Where a dryer's motor shaft enters the wet bowl, a rubbing lip seal needs a running face that can be renewed without changing the shaft. The shaft is 30 mm in diameter and turns at up to 2,800 rpm. Behind its nose, the free length ends at 22 mm against another seal's sleeve, and the rotor's 35 mm face closes the front. A slot in the shaft, open to its bore, runs 7 mm back from the nose. The 35 × 50 × 7 mm lip seal sits at 10 to 17 mm and touches at about 11.5 mm; a drained room follows from 17 to 20 mm. Deionised water and dilute peroxide reach the part, and none may creep along the shaft. One machine needs one, 200 a year, plus spares.

The lip rubs at π × 0.035 × 2,800 / 60 = 5.1 m/s, which would soon groove soft stainless. I turn a sleeve from 17-4PH and harden it. It resists the water as well. Hardened, though, it reaches only about 44 HRC, and the usual rule for a lip at over 4 m/s is 55. So I have the outside plated with hard chrome, which is over 60 HRC, and ground to 35 mm, which leaves 0.05 mm of chrome. The length is 22 mm, and the 30.05 mm bore slides on by hand, so a worn one can be pulled off.

Such a loose fit leaks and slips unless something fills it. A groove in the bore, 2 mm wide and 32.3 mm in diameter, holds an O-ring that seals the sleeve to the shaft and carries it round. It lies 13 to 15 mm behind the nose, clear of the shaft's slot and also of the line where the lip runs. To get there the ring has to cross the slot. Its cord is 1.5 mm thick, so it sinks up to (30 − 32.3 + 2 × 1.5) / 2 = 0.35 mm into the slot, and square edges would cut it. I ask the shaft's designer to round the slot's outer edges by 0.5 mm and polish them.

Some water will pass the lip in time. A groove 1.5 mm wide and 1 mm deep, cut round the outside in the middle of the drained room, throws it off there before it gets to the next seal. The outer edges have 0.8 mm chamfers, so the ends don't nick the lip when the sleeve goes in. A new sleeve slides on from the nose, so the groove passes under the lip too, and square edges would nick it there. I round them by 0.5 mm, which leaves the groove's mouth 2.5 mm wide, inside the 3 mm room.

The model, in OpenSCAD:

```openscad
// Shaft spacer. The lip seal's hardened running face, renewed when worn; the groove behind it throws off what creeps along. An O-ring in its bore seals it to the shaft and takes it round.
// The origin is on the axis at the shaft's nose, and the sleeve runs back from there along -z. Depths are counted from the machine's front, where the nose lies at 238.

$fn = 96;

SHAFT_NOSE = 238;
SHAFT_D = 30;
SPACER_D = 35;  // ground, with 0.05 of hard chrome left on
SPACER_GROOVE = [32.3, 2];  // diameter, width
SPACER_RING_DEPTH = 252;
LIP_SEAL = [50, 7];
LIP_SEAL_DEPTH = 248;
CARTRIDGE_SPAN = [258, 286];
DRAIN_ROOM = [LIP_SEAL_DEPTH + LIP_SEAL[1], CARTRIDGE_SPAN[0]];
DRIP_GROOVE = [33, 1.5];  // diameter, width
FERRO_SLEEVE_SPAN = [260, 284.5];

CHAMFER = 0.8;
DRIP_EDGE_R = 0.5;  // on the drip groove's edges, which pass under the lip when the sleeve goes in
LENGTH = FERRO_SLEEVE_SPAN[0] - SHAFT_NOSE;
eps = 0.01;

// With the drip groove, in the middle of the drain room
module blank() {
    r = SPACER_D / 2;
    edge = r - DRIP_EDGE_R;
    front = SHAFT_NOSE - (DRAIN_ROOM[0] + DRAIN_ROOM[1] - DRIP_GROOVE[1]) / 2;
    back = front - DRIP_GROOVE[1];
    rotate_extrude()
        polygon([
            [0, -LENGTH],
            [r - CHAMFER, -LENGTH],
            [r, -LENGTH + CHAMFER],
            for (a = [0 : 15 : 90]) [edge + DRIP_EDGE_R * cos(a), back - DRIP_EDGE_R * (1 - sin(a))],
            [DRIP_GROOVE[0] / 2, back],
            [DRIP_GROOVE[0] / 2, front],
            for (a = [0 : 15 : 90]) [edge + DRIP_EDGE_R * sin(a), front + DRIP_EDGE_R * (1 - cos(a))],
            [r, -CHAMFER],
            [r - CHAMFER, 0],
            [0, 0]
        ]);
}

difference() {
    blank();

    // bore
    translate([0, 0, -LENGTH - eps])
        cylinder(r = SHAFT_D / 2 + 0.025, h = LENGTH + 2 * eps);

    // O-ring groove
    translate([0, 0, SHAFT_NOSE - SPACER_RING_DEPTH])
        cylinder(d = SPACER_GROOVE[0], h = SPACER_GROOVE[1], center = true);
}
```
